- Fills the gap in the front of a small quadcopter's body, and holds a camera in the versions that have one.
- Datum: aircraft centre plane, nose −y, y from midway between the front and rear rotors, z from the ground; mm.
- Body: two shells meet at z 16.5. Their front wall is 1.0 thick, its inner face near y −36, with a notch 10.0 to 10.1 wide from z 12.3 upward through the top. Two ribs inside, at x ±5.8, start at y −34.85 and end at z 15. The deck's underside above them is at about z 19.4, and the notch runs back through the deck to y −33.8.
- Camera: 6 x 6 x 2, with a 2 lens in its centre at z 16.5, put in from behind.
- It takes nose-first knocks from a 43 g aircraft and must not be pushed in or pulled out.
- The shells close over it from above; no extra fixings wanted.
- Yearly need: 200,000.

The two shells can do the holding. The block has a flange on each side, 12.4 mm across in all and 1 mm thick, that drops between the front wall and the two ribs. A knock low down goes through the flanges into the ribs, which back the flanges' lowest 2 mm. Higher up, the block's rear edge meets the back of the notch in the deck after 0.1 mm, so the block can't tip in over the ribs. The flanges end at z 19.2, just under the deck, so the closed body also keeps the block down.

It is moulded in ABS like a small cup, pulled toward the nose. The outside is 9.8 x 9.2 mm and 3.6 mm deep, which leaves at least 0.1 mm each side in the notch.

From behind, a pocket 7.8 x 7.2 mm and 2.4 mm deep takes the camera, with room to line it up. The pocket is 1.8 mm wider than the camera and open behind, so it doesn't hold it; glue does. Before the block goes into the lower shell, the camera is laid against the front wall with its lens centred in the hole, and a bead of UV-curing acrylic gel in the 0.9 mm gap on each side bonds it to the ABS. The lens hole begins 1.9 mm in from the camera's edge, and a gel doesn't run that far. The lamp reaches the beads from behind. They must not stand out past the block's rear edge, which has only 0.1 mm to the deck; the camera's back lies 0.4 mm inside that edge, so there is room. Only the versions with a camera need this step, and a broken camera is replaced together with its block. The front wall is left 1.2 mm thick, with a 2.2 mm lens hole at z 16.5 in a shallow round recess. The roof has two 0.7 mm slots.

The model, in CadQuery:

```python
"""Nose block."""

import cadquery as cq

WALL = 1.0
SEAM = 16.5
SLOT_WIDTH = 0.7
NOSE_WIDTH, NOSE_FRONT, NOSE_BACK, NOSE_BOTTOM, NOSE_TOP, NOSE_SLOT_PITCH = 9.8, -37.5, -33.9, 12.3, 21.5, 6.6
FLANGE_Y, FLANGE_WIDTH, FLANGE_TOP = -35.85, 12.4, 19.2

middle, height = (NOSE_BOTTOM + NOSE_TOP) / 2, NOSE_TOP - NOSE_BOTTOM
block = (
    cq.Workplane("XZ", origin=(0, NOSE_BACK, middle))
    .rect(NOSE_WIDTH, height)
    .extrude(NOSE_BACK - NOSE_FRONT)
    .edges("|Y")
    .fillet(0.3)
    .faces("<Y")
    .edges()
    .chamfer(0.25)
)

# Flanges that lie behind the shells' front wall
flanges = (
    cq.Workplane("XZ", origin=(0, FLANGE_Y, NOSE_BOTTOM + 0.7))
    .rect(FLANGE_WIDTH, FLANGE_TOP - NOSE_BOTTOM - 0.7, centered=(True, False))
    .extrude(-WALL)
)
block = block.union(flanges)

# Pocket for the optional camera, and the two slots in its roof. The camera is glued in at its left and right edges
pocket_depth = NOSE_BACK - NOSE_FRONT - WALL - 0.2
pocket = (
    cq.Workplane("XZ", origin=(0, NOSE_BACK, middle))
    .rect(NOSE_WIDTH - 2 * WALL, height - 2 * WALL)
    .extrude(pocket_depth)
)
slots = (
    cq.Workplane("XZ", origin=(0, NOSE_BACK, NOSE_TOP))
    .rarray(NOSE_SLOT_PITCH, 1, 2, 1)
    .rect(SLOT_WIDTH, 3 * WALL)
    .extrude(pocket_depth)
)
block = block.cut(pocket).cut(slots)

# Lens opening
result = (
    block.copyWorkplane(cq.Workplane("XZ", origin=(0, NOSE_FRONT, SEAM)))
    .pushPoints([(0, 0)])
    .cboreHole(2 * 1.1, 2 * 2.6, 0.15, depth=2)
)
```
